A small drone has a dark, teardrop-shaped "eye" on the left of its nose, lit from behind by a lamp board centred at (20, −64.5) with its top at z 32.2. Measured from the body's centreline and the table, the window in the 1.1 mm roof is an outline through (26.3, −55.4), (21.8, −56.3), (16.3, −66), (12.8, −74.6), (19.2, −71.8) and (25.4, −63.6), with corner radii of 1.4, 3, 12, 1.2, 6 and 10 mm, grown by 0.08 mm. It starts at z 33.4 and narrows upward by 1° a side. The roof's ridge, which the window cuts through, climbs from z 37 at (14.5, −73.5) to z 42 at (21.8, −58). The lamp should glow through while the inside stays hidden, and the eye must not be pushed in or lost in a 1 m fall. 300,000 are needed a year.

The eye has to pass light, hide the lamp board and take knocks, so I mould it in smoked polycarbonate. It is a hollow cap, open below, that goes into the window from inside. Its sides lean in by the same 1° as the window's, which keeps an even gap of 0.08 mm all round for the glue. The glue alone holds it, so the fall is to be tested.

The top is a curved crown that follows the nose and stands slightly proud of the roof, so it catches the light like a lens. The side walls are 1.15 mm thick. The crown is 1.44 mm measured vertically, because its outer side slopes at over 40° and would otherwise be too thin; square to the surface, about 1 mm remains there. The foot is flat at z 33.4, which gives a plain parting line, and nothing inside is undercut.

CAD program (build123d, mm):

```python
"""Left eye."""

import math
from collections import namedtuple
from functools import cache
from build123d import *

DRAFT = 1
PLAY = 0.2  # between moulded faces that pass each other
Arm = namedtuple("Arm", "hinge length sweep fold step skew half_width foot_d")
FRONT = Arm(hinge=(21.8, -43, 34.5), length=72.5, sweep=-30.5, fold=110, step=16, skew=0.5, half_width=6.3, foot_d=4.4)
ROOT_HALF = 3.5
DECK_Z = FRONT.hinge[2] - ROOT_HALF - PLAY
EYE_PLAN = [(26.3, -55.4, 1.4), (21.8, -56.3, 3), (16.3, -66, 12), (12.8, -74.6, 1.2), (19.2, -71.8, 6), (25.4, -63.6, 10)]
EYE_ROWS = [(-76, 8, 35.8, 14, 36.9, 20, 33.6), (-70, 11.5, 38.2, 18, 40.3, 25, 34.2), (-64, 14.5, 40.2, 21.3, 42.2, 28, 35.8),
            (-58, 18, 41.2, 23.8, 42.8, 29.5, 37.4), (-52, 20.5, 41.2, 25.5, 41.6, 30.5, 37.6)]
EYE_FOOT = 33.4
POWER_KEY_TOP = 47.4


def lean(height, draft=DRAFT):
    return abs(height) * math.tan(math.radians(draft))


def contour(corners, z=0, inset=0):
    """A face at height z through corners (x, y) or (x, y, radius), drawn in by inset."""
    if sum(a[0] * b[1] - a[1] * b[0] for a, b in zip(corners, [*corners[1:], corners[0]])) < 0:
        corners = corners[::-1]
    points, ends = [Vector(c[0], c[1], z) for c in corners], []
    for k, corner in enumerate(corners):
        u, v = (points[k] - points[k - 1]).normalized(), (points[(k + 1) % len(points)] - points[k]).normalized()
        turn = math.atan2(u.cross(v).Z, u.dot(v))
        inward = Vector(0, 0, 1).cross(u + v).normalized()
        tip = points[k] + inward * (inset / math.cos(turn / 2))
        r = max(corner[2] - math.copysign(1, turn) * inset, 0.15) if corner[2:] and corner[2] else 0
        back, bulge = r * abs(math.tan(turn / 2)), math.copysign(r / math.cos(turn / 2) - r, turn)
        ends.append((tip - u * back, tip + inward * bulge, tip + v * back) if r else (tip,))
    edges = []
    for here, ahead in zip(ends, [*ends[1:], ends[0]]):
        if len(here) == 3:
            edges.append(Edge.make_three_point_arc(*here))
        edges.append(Edge.make_line(here[-1], ahead[0]))
    return Face(Wire(edges))


def prism(corners, z0, z1, inset=0, draft=DRAFT):
    """The outline from z0 to z1, narrowing on the way by the draft."""
    return Solid.make_loft([contour(corners, z0, inset).outer_wire(), contour(corners, z1, inset + lean(z1 - z0, draft)).outer_wire()],
                           ruled=True)


def eye(wall=0):
    sections = []
    for y, *run in EYE_ROWS:
        inner, crown, outer = (Vector(x, y, z - 1.25 * wall) for x, z in zip(run[::2], run[1::2]))
        foot = [outer, Vector(outer.X, y, DECK_Z - 1), Vector(inner.X, y, DECK_Z - 1), inner]
        sections.append(Wire([Edge.make_spline([inner, crown, outer]), *(Edge.make_line(p, q) for p, q in zip(foot, foot[1:]))]))
    return Solid.make_loft(sections) & prism(EYE_PLAN, EYE_FOOT - wall, POWER_KEY_TOP, wall)


@cache
def make_left_eye():
    """A teardrop lens over a lamp; it goes into its window from inside."""
    outside, inside = eye(), eye(1.15)
    with BuildPart() as lens:
        add(outside)
        add(inside, mode=Mode.SUBTRACT)
    return lens.part


result = make_left_eye()
```
